- Hand lever of the toggle that locks a quadcopter's folding arm open.
- Datum: the pivot's centre. x runs along the shut lever, y away from the arm, z sideways.
- Pivot: a fixed 6 mm pin between cheeks 51.6 mm apart.
- Link: 12.7 mm square, on a 6 mm pin at x 114. It runs back beside the lever's axis to a fork on the arm, 14.8 mm wide, at x 46, y 3.
- The arm's 50 mm tube has its axis 50 mm from the pivot. The shut lever slopes 7° toward it and must come to rest on it.
- A spring leaf at z 12.6 has a 9.6 x 3.3 mm window centred at x 98, y -6, which must catch the lever.
- A 6 x 2 mm magnet at x 135 faces the tube.
- Loads: 1.5 kN from the link at dead centre; 100 N by hand at the tip.
- Gloved hands, mud, chemicals. 8,000 a year.

The link has to lie inside the shut lever, so the lever is a channel, open toward the arm. Die casting in A380 gives this shape, with the lug and magnet pocket, in one shot. Only the two pin bores are reamed.

The pivot end is 50.6 mm wide and fills the cheeks, which steadies the lever sideways. From there it narrows to a 21 mm stem with 2.7 mm walls, whose channel just clears the fork. The pivot bore is 6.1 mm and turns on its pin. The knee bore is 5.97 mm and grips its pin, so the link turns and the pin can't wander.

The link pulls the lever in tension, a little off the section's middle. At the window in its back, 1.5 kN gives about 27 MPa, far below the 160 MPa yield.

A side lug at x 94 to 102 enters the leaf's window. The tip ends in a toe that lands on the tube, and a lip beyond it holds the magnet. Neither gives a gloved hand an edge to lift: the shut lever's lip lies only 0.7 to 1.8 mm off the tube, and the stem's edges at the thumb piece less than 7 mm. So the stem has a wing on each side at x 119 to 130, past the knee bore so that drill and pin still get in, 10 mm wide and 4 mm thick, with its underside at y -7; the tube curves away there and leaves fingers about 13 mm under the wing's outer edge. Even 100 N at the outer edge of one wing bends its root with only 34 MPa, and the stem's wall with less than 90.

The model, in CadQuery:

```python
"""Lock handle."""

import math
import cadquery as cq

DRAFT = 1  # degrees, on moulded and die-cast walls
CORE_DRAFT = 2  # in the pockets of die castings
LEAD_IN = 0.8  # countersink of a reamed bore, over its diameter


def along_y(y0, y1, x=0, z=0):
    """A workplane at y0 that looks towards y1."""
    return cq.Workplane(cq.Plane((x, y0, z), (1, 0, 0), (0, y1 - y0, 0)))


def block(x0, x1, z0, z1, y0, y1, draft, radius=0):
    """A drafted block, its sizes taken at y0."""
    profile = along_y(y0, y1, (x0 + x1) / 2, (z0 + z1) / 2).rect(x1 - x0 - 2 * radius, z1 - z0 - 2 * radius)
    if radius:
        profile = profile.offset2D(radius)
    return profile.extrude(abs(y1 - y0), taper=draft)


def drilled(body, bores):
    """Countersunk bores that run down from (x, 0, z)."""
    for x, z, d, depth, sink in bores:
        tool = (
            cq.Workplane("XZ", origin=(x, 0, z))
            .polyline([
                (0, 0.5),
                (sink / 2, 0.5),
                (sink / 2, 0),
                (d / 2, -(sink - d) / 2),
                (d / 2, -depth),
                (0, -depth),
            ])
            .close()
            .revolve(360, (0, 0), (0, 1))
        )
        body = body.cut(tool)
    return body


TUBE_D = 50
LOCK_PIVOT, LOCK_ANCHOR, HANDLE_L, PAST_CENTRE = (42, 50), (88, 47.5), 114, 4  # along the arm and beside it
HANDLE_ANGLE = math.atan2(LOCK_ANCHOR[1] - LOCK_PIVOT[1], LOCK_ANCHOR[0] - LOCK_PIVOT[0]) - math.radians(PAST_CENTRE)
LOCK_PIN, PRESSED, RUNNING = 6, 5.97, 6.1
HANDLE_EDGE, HANDLE_BACK, HANDLE_WALL, HANDLE_TIP = -7, 14.5, 2.7, HANDLE_L + 17
PADDLE, WAIST, HANDLE_EYE, HANDLE_BEVEL = (6, 21), (35, 10.5), (13, 25.3), 1.2  # x and half width; the eyes on the pivot: across, half width
HANDLE_NOTCH = (108, 3, 0.8)  # it sets the thumb piece off: x, width, depth
HANDLE_WINGS = (HANDLE_L + 5, HANDLE_TIP - 1, WAIST[1] + 10, 4)  # gloved fingers lift the thumb piece by these: x0, x1, half width, thickness
HANDLE_TOE = (TUBE_D / 2 - LOCK_PIVOT[1] - (HANDLE_TIP - 1) * math.sin(HANDLE_ANGLE)) / math.cos(HANDLE_ANGLE)  # the toe lands on the tube
MAGNET_AT = HANDLE_TIP + 4  # in the handle's lip; a Hall switch in the tube feels it only when the handle is down
HANDLE_BORES = [  # x, z, diameter, depth, countersink diameter
    (0, HANDLE_EYE[1], RUNNING, 2 * HANDLE_EYE[1] + 2, RUNNING + LEAD_IN),
    (HANDLE_L, 10.4, PRESSED, 23, LOCK_PIN + LEAD_IN),
]
HANDLE_WINDOW = (13, 9, 2, 95)  # length, width, corner radius, x
HANDLE_LUG, LUG_TIP = (94, 102, HANDLE_EDGE, HANDLE_EDGE + 2.5), 14.2  # the lug takes the safety catch


def handle_body(wall):
    slope = (PADDLE[1] - WAIST[1]) / (WAIST[0] - PADDLE[0])
    shift = wall * (math.hypot(1, slope) - 1) / slope
    paddle_x, paddle_z, paddle_r = PADDLE[0] - shift, PADDLE[1] - wall, 8 - wall
    waist_x, waist_z, waist_r = WAIST[0] - shift, WAIST[1] - wall, 10 + wall
    tip_x, tip_r = HANDLE_TIP - wall, 4.5 - wall

    # lines and corner arcs take turns, from the pivot end to the tip and back
    angle = math.atan(slope)
    paddle_t, waist_t = paddle_r * math.tan(angle / 2), waist_r * math.tan(angle / 2)
    half = [
        (-7.5 - wall, paddle_z),
        (paddle_x - paddle_t, paddle_z),
        (paddle_x + paddle_t * math.cos(angle), paddle_z - paddle_t * math.sin(angle)),
        (waist_x - waist_t * math.cos(angle), waist_z + waist_t * math.sin(angle)),
        (waist_x + waist_t, waist_z),
        (tip_x - tip_r, waist_z),
        (tip_x, waist_z - tip_r),
    ]
    points = half + [(x, -z) for x, z in reversed(half)]
    height = HANDLE_BACK - wall - HANDLE_EDGE
    profile = along_y(HANDLE_EDGE, HANDLE_BACK).moveTo(*points[0])
    for line_end, arc_end in zip(points[1::2], points[2::2]):
        profile = profile.lineTo(*line_end).tangentArcPoint(arc_end, relative=False)
    return (
        profile.lineTo(*points[-1])
        .close()
        .extrude(height, taper=CORE_DRAFT if wall else DRAFT)
        .faces(">Y").edges().chamfer(HANDLE_BEVEL - wall / 4)
    )


def lock_handle_casting():
    across, half = HANDLE_EYE
    eye_section = (
        cq.Workplane("XY")
        .polyline([
            (-across, HANDLE_EDGE),
            (across, HANDLE_EDGE),
            (across / 2 - 0.4, across / 2),
            (0.4 - across / 2, across / 2),
        ])
        .close()
        .extrude(half, both=True)
        .edges("|Z and >Y").fillet(5)
    )
    eyes = block(-across / 2, across / 2, -half, half, HANDLE_EDGE, across / 2, DRAFT).intersect(eye_section)
    handle = handle_body(0).union(eyes)

    x0, x1, reach, thick = HANDLE_WINGS
    handle = handle.union(block(x0, x1, -reach, reach, HANDLE_EDGE, HANDLE_EDGE + thick, DRAFT, 3))  # the channel parts them
    handle = handle.cut(handle_body(HANDLE_WALL))

    x, width, depth = HANDLE_NOTCH
    handle = handle.cut(block(x - width / 2, x + width / 2, -PADDLE[1], PADDLE[1], HANDLE_BACK, HANDLE_BACK - depth, 20))

    toe = block(HANDLE_TIP - HANDLE_WALL, HANDLE_TIP - 0.8, -5, 5, HANDLE_EDGE, HANDLE_TOE, CORE_DRAFT)
    lip = block(HANDLE_TIP - 2, MAGNET_AT + 5, -5.5, 5.5, HANDLE_EDGE, HANDLE_EDGE + 4, CORE_DRAFT, 2)
    magnet = along_y(HANDLE_EDGE, HANDLE_EDGE + 2, MAGNET_AT).circle(6.3 / 2).extrude(2, taper=CORE_DRAFT)
    handle = handle.union(toe).union(lip).cut(magnet)

    x0, x1, y0, y1 = HANDLE_LUG
    handle = handle.union(block(x0, x1, 9.5, LUG_TIP, y0, y1, CORE_DRAFT))

    length, width, radius, x = HANDLE_WINDOW
    window = block(x - length / 2, x + length / 2, -width / 2, width / 2, HANDLE_BACK, HANDLE_BACK - HANDLE_WALL, CORE_DRAFT, radius)
    return handle.cut(window)


result = drilled(lock_handle_casting(), HANDLE_BORES)
```
